Six branch circuits of a lighting panelboard return their neutrals to this terminal bar, which passes the current to a copper riser. The datum is the axis of the riser's M4 thread: X outward from the riser's face, Y up, Z toward the door, in mm.

- Riser: flat face at X 0, 11 wide, centred on Y 0.
- Upper end: held in a moulded niche from Y 34 to 39.6, X -0.05 to 8.55, with its front wall at Z 7.25.
- A moulded rib supports the back at Z -8, Y 21.
- Each circuit needs its own terminal for a 12 AWG copper wire, entering from +X and tightened from the door side.
- Terminal screws: 1/4-28, with heads 7.4 in diameter.
- Each wire may carry 20 A continuously.
- Yearly need: 12,000.

I put the riser's joint between two groups of three terminals. Neither half of the bar then carries more than 3 × 20 = 60 A.

The bar is 8.5 × 15 mm aluminium 6061-T6, 67.8 mm long, sawn, cross drilled, tapped and tinned. At a terminal the 5.3 mm wire bore and the screw's thread leave about 55 mm², so 60 A gives 1.1 A/mm². Above the bore 4.35 mm of metal remains, nearly five threads for the 1/4-28 screw.

Ways are 8.4 mm apart, which leaves 1 mm between neighbouring screw heads. The joint uses one of these same bores: its M4 screw passes through sideways into the riser, so the bar needs no special hole.

The upper end enters the niche by 4.1 mm and stops the bar from turning about its single screw. The topmost bore lies at the niche's mouth and takes no wire.

The model, in build123d:

```python
"""Short outer neutral bar. The brief's datum, on the riser's face, lies at X -4.25, Y -25.2, Z 8 here; the axes point the same ways."""

from build123d import *

M4_CLEAR = 4.5
BAR_WIDTH, BAR_HEIGHT, BAR_BORE, BAR_BORE_HEIGHT, BAR_END = 8.5, 15, 5.3, 8, 4.5
WAY = 8.4
SHORT_WAYS = 3
TERMINAL_D = 6.35
TERMINAL_DEEP = 7.6


def patch(x0, x1, y0, y1, z=0):
    with BuildSketch(Plane.XY.offset(z)) as sketch:
        with Locations(((x0 + x1) / 2, (y0 + y1) / 2)):
            Rectangle(abs(x1 - x0), abs(y1 - y0))
    return sketch.sketch


def discs(points, d, plane=Plane.XY):
    with BuildSketch(plane) as sketch:
        with Locations(*points):
            Circle(d / 2)
    return sketch.sketch


def level(z):
    return Plane.XY.offset(z)


def pierce(sketch, reach=200):
    extrude(sketch, reach, both=True, mode=Mode.SUBTRACT)


def terminal_bar(ways, y0, y1, fixings):
    """Extruded bar with a cross bore for 14 to 6 AWG and a 1/4-28 screw at each way. The bar keeps 55 mm2 at a way."""
    with BuildPart() as part:
        extrude(patch(-BAR_WIDTH / 2, BAR_WIDTH / 2, y0, y1), BAR_HEIGHT)
        pierce(discs([(y, BAR_BORE_HEIGHT) for y in ways], BAR_BORE, Plane.YZ))
        extrude(discs([(0, y) for y in ways], TERMINAL_D, level(BAR_HEIGHT)), -TERMINAL_DEEP, mode=Mode.SUBTRACT)
        for y in fixings:
            pierce(discs([(0, y)], M4_CLEAR))
    return part.part


def neutral_layout(last, tied):
    """Way 0 is at the origin, with a spare one above it; a tied bar has a hole for a fixing screw in place of its last way. This bar is not tied."""
    ways = [-k * WAY for k in range(-1, last + (not tied))]
    return ways, -last * WAY - BAR_END, WAY + BAR_END, [-last * WAY] * tied


result = terminal_bar(*neutral_layout(2 * SHORT_WAYS, False))
```
